Each landing leg of our camera drone is made of two tubes in line. You are designing the joint between them.

Measure from the joint's middle, along the leg. The tubes are 20 mm outside and 18.4 mm inside. Their ends stand at +8 and -8 mm. Each tube has one 2.9 mm hole, on the same side, 10 mm from its end, for an M2.5 screw that keeps the joint safe if the adhesive fails.

A 2 g landing puts 56 N on the skid below. With the leg splayed 25.5°, that bends the joint by 5.2 N m at its upper shoulder and presses it with 51 N. The legs hang in wet grass and see -10 to 50 °C. We need 2,000 a year, as light as is sensible.

The joint has to carry bending across a 16 mm gap, so it plugs into both tubes. It is turned from 6061 in one piece.

Each spigot is 18.2 mm across and 25 mm long. That leaves 0.1 mm all round for adhesive, over some 1,400 mm² a side. A collar between them, 25 mm across, gives both tube ends a square shoulder.

The piece is hollow to save weight, in two steps. Out to 21 mm from the middle the bore is 13 mm, which leaves a 2.6 mm wall for the M2.5 threads at 18 mm. Beyond that the bore opens to 15.5 mm.

Even if the upper spigot carried all the bending to where its bore widens, 5.5 N m on an 18.2 / 15.5 mm section would give 20 MPa. Strength therefore doesn't call for a harder alloy. The spigots' ends are chamfered to lead into the glued tubes.

CAD program (build123d, mm):

```python
"""Leg coupling."""

from build123d import *

TUBE_D = 20
SPIGOT_D = 18.2
SPIGOT_L = 25
COLLAR_L = 16
COLLAR_D = 25
LEG_SCREW = 10
COUPLING_END = COLLAR_L / 2 + SPIGOT_L
COUPLING_HALF = [(COLLAR_D, COLLAR_L / 2 - 0.8), (COLLAR_D - 1.6, COLLAR_L / 2), (SPIGOT_D, COLLAR_L / 2), (SPIGOT_D, COUPLING_END - 0.4), (SPIGOT_D - 0.8, COUPLING_END)]
COUPLING_OUTSIDE = [(d, -z) for d, z in COUPLING_HALF[::-1]] + COUPLING_HALF
COUPLING_BORE = [(13, COLLAR_L / 2 + LEG_SCREW + 3), (15.5, COLLAR_L / 2 + LEG_SCREW + 3), (15.5, COUPLING_END)]
COUPLING_INSIDE = [(d, -z) for d, z in COUPLING_BORE[::-1]] + COUPLING_BORE


def half_section(outside, inside=()):
    """Half the section of a turned piece, from diameters and heights."""
    points = [*outside, *(inside[::-1] if inside else [])]
    if not inside or inside[-1][1] < outside[-1][1]:
        points.insert(len(outside), (0, outside[-1][1]))
    if not inside or inside[0][1] > outside[0][1]:
        points.append((0, outside[0][1]))
    return Face(Wire.make_polygon([(d / 2, 0, z) for d, z in points]))


def rod(start, end, d):
    start, end = Vector(start), Vector(end)
    return Solid.make_cylinder(d / 2, (end - start).length, Plane(start, z_dir=end - start))


with BuildPart() as coupling:
    revolve(half_section(COUPLING_OUTSIDE, COUPLING_INSIDE), Axis.Z)
    add([rod((0, 0, side * (COLLAR_L / 2 + LEG_SCREW)), (TUBE_D, 0, side * (COLLAR_L / 2 + LEG_SCREW)), 2.5) for side in (1, -1)], mode=Mode.SUBTRACT)

result = coupling.part
```
